A rack controller is cooled by one axial fan on its rear wall, and this is the fan's frame: it ducts the air and carries the rotor. Measure from the mounting face, which lies flat on the wall and is the air outlet.

Four M4 screws pass right through from the wall on an 82.5 mm square and clamp a wire finger guard on the far side. The rotor is 86 mm across its blades and 20 long, with a 35 hub. Its near end is 3.5 mm from the mounting face, where a bearing bore of 8.1 diameter and 12.6 depth opens. Free space is 96 mm square and 27 deep. The air may reach 60 °C, and the frame must not feed a fire. We need 1,000 a year, and have no money for moulds.

A thin duct with struts and a central post is a moulding, and 1,000 a year with no mould budget means buying a catalogue fan of 92 x 92 x 25 mm. Glass-filled, flame-retardant PBT stays stiff at 60 °C.

The duct's bore is 88 mm, so the blade tips run with 1 mm of clearance and little air leaks back. Its wall is only 1.5 mm. A 4 mm flange at each end squares it up, and 8 mm bosses join the flanges at the corners. The long screws then squeeze these bosses and not the duct.

Four struts, 4 mm wide and 3 deep, hold a 33 mm hub plate at the mounting face, 0.5 mm short of the rotor. An 8 mm post rises from the plate to 16 mm and fills the rotor's bore almost to its end, for a long bearing.

The part in CadQuery (millimetres):

```python
"""Fan."""

import cadquery as cq

CLEAR = {2: 2.4, 3: 3.4, 4: 4.5}
FAN_SIZE = 92
FAN_T = 25
FAN_HOLES = 82.5

flange = (
    cq.Workplane("XY")
    .box(FAN_SIZE, FAN_SIZE, 4, centered=(True, True, False))
    .edges("|Z")
    .fillet(5)
)
barrel = cq.Workplane("XY").circle(FAN_SIZE / 2 - 0.5).extrude(-FAN_T)
posts = cq.Workplane("XY").rarray(FAN_HOLES, FAN_HOLES, 2, 2).circle(4).extrude(-FAN_T)
bore = cq.Workplane("XY").circle(44).extrude(-FAN_T)
screws = (
    cq.Workplane("XY")
    .rarray(FAN_HOLES, FAN_HOLES, 2, 2)
    .circle(CLEAR[4] / 2)
    .extrude(-FAN_T)
)

hub = cq.Workplane("XY").circle(16.5).extrude(-3)
spokes = cq.Workplane("XY").polarArray(30, 0, 360, 4).rect(30, 4).extrude(-3)
shaft = cq.Workplane("XY").circle(4).extrude(-16)

frame = (
    flange.translate((0, 0, -4))
    .union(flange.translate((0, 0, -FAN_T)))
    .union(barrel)
    .union(posts)
    .cut(bore)
    .cut(screws)
    .union(hub)
    .union(spokes)
    .union(shaft)
)

result = frame
```
